A coreless motor in a toy quadcopter drives its rotor through a 6:1 gear pair, and this is the small gear.

- Datum: the end face of the motor's can, with distances along the shaft.
- The shaft is plain steel, 1 mm thick and 5.5 mm long, without flat or knurl.
- The mating gear is acetal: 66 teeth, module 0.3, 20° pressure angle, profile shift −0.3, on centres 11.55 mm apart. Its teeth lie 2.7 to 5.1 mm from the can.
- Up to 1 mN m at 33,600 rpm, always the same way round.
- No grease is renewed, and dust gets in.
- It has to pass a 5.2 mm hole when the motor is fitted.
- 200,000 a year.

A ratio of 6:1 to 66 teeth means 11 teeth, few enough for a standard form to be undercut. The mating gear's −0.3 shift allows +0.3 here. That removes most of the undercut and leaves 0.86 mm of wall between bore and tooth root. The outside is 4.1 mm, so it passes the 5.2 mm hole.

The tooth force is only 1 / 1.65 = 0.6 N, so moulded nylon will do. It runs quietly on acetal and costs little at this number.

The shaft has nothing to key to. The bore is 0.96 mm, which gives 0.04 mm of interference, and a small chamfer starts it on the shaft. The pinion is 3.4 mm long. Pressed flush with the shaft's end, it covers the other gear's teeth with 0.4 mm to spare at one end and 0.6 mm at the other.

The part in build123d (millimetres):

```python
"""Pinion. z = 0 is the end that lies flush with the shaft's end, 5.5 mm from the can; z runs toward the can, and the chamfered end goes on first."""

import math
from build123d import *

MODULE = 0.3
PINION_TEETH = 11
SHIFT = 0.3
PRESSURE_ANGLE = 20
DEDENDUM = 1.35
PINION_BACKLASH = 0.03
PINION_FACE, PINION_BORE = 3.4, 0.96  # pressed on the motor's plain shaft


def polar(r, angle, z=0):
    return Vector(r * math.cos(math.radians(angle)), r * math.sin(math.radians(angle)), z)


def gear_outline(teeth, shift, backlash):
    """Involute spur teeth, the first on +x, thinned by their share of the backlash."""
    pressure = math.radians(PRESSURE_ANGLE)
    pitch_r = MODULE * teeth / 2
    base_r, root_r, tip_r = pitch_r * math.cos(pressure), pitch_r - MODULE * (DEDENDUM - shift), pitch_r + MODULE * (1 + shift)
    thick = MODULE * (math.pi / 2 + 2 * shift * math.tan(pressure)) - backlash

    def flank(r, angle, side):
        roll = math.acos(min(base_r / r, 1))
        half = thick / (2 * pitch_r) + (math.tan(pressure) - pressure) - (math.tan(roll) - roll)
        return polar(r, angle + side * math.degrees(half))

    start_r, step = max(base_r, root_r), 360 / teeth
    with BuildSketch() as outline:
        with BuildLine():
            for angle in (k * step for k in range(teeth)):
                for side in (-1, 1):
                    ThreePointArc(*[flank(r, angle, side) for r in (start_r, (start_r + tip_r) / 2, tip_r)])
                    if start_r > root_r:
                        Line(flank(root_r, angle, side), flank(start_r, angle, side))
                Line(flank(tip_r, angle, -1), flank(tip_r, angle, 1))
                Line(flank(root_r, angle, 1), flank(root_r, angle + step, -1))
        make_face()
    return outline.sketch


teeth = gear_outline(PINION_TEETH, SHIFT, PINION_BACKLASH)
with BuildPart() as pinion:
    with BuildSketch():
        add(teeth)
        Circle(PINION_BORE / 2, mode=Mode.SUBTRACT)
    extrude(amount=PINION_FACE)
    chamfer(pinion.edges().filter_by(GeomType.CIRCLE).group_by(Axis.Z)[-1].sort_by(SortBy.LENGTH)[-1], 0.15)

result = pinion.part
```
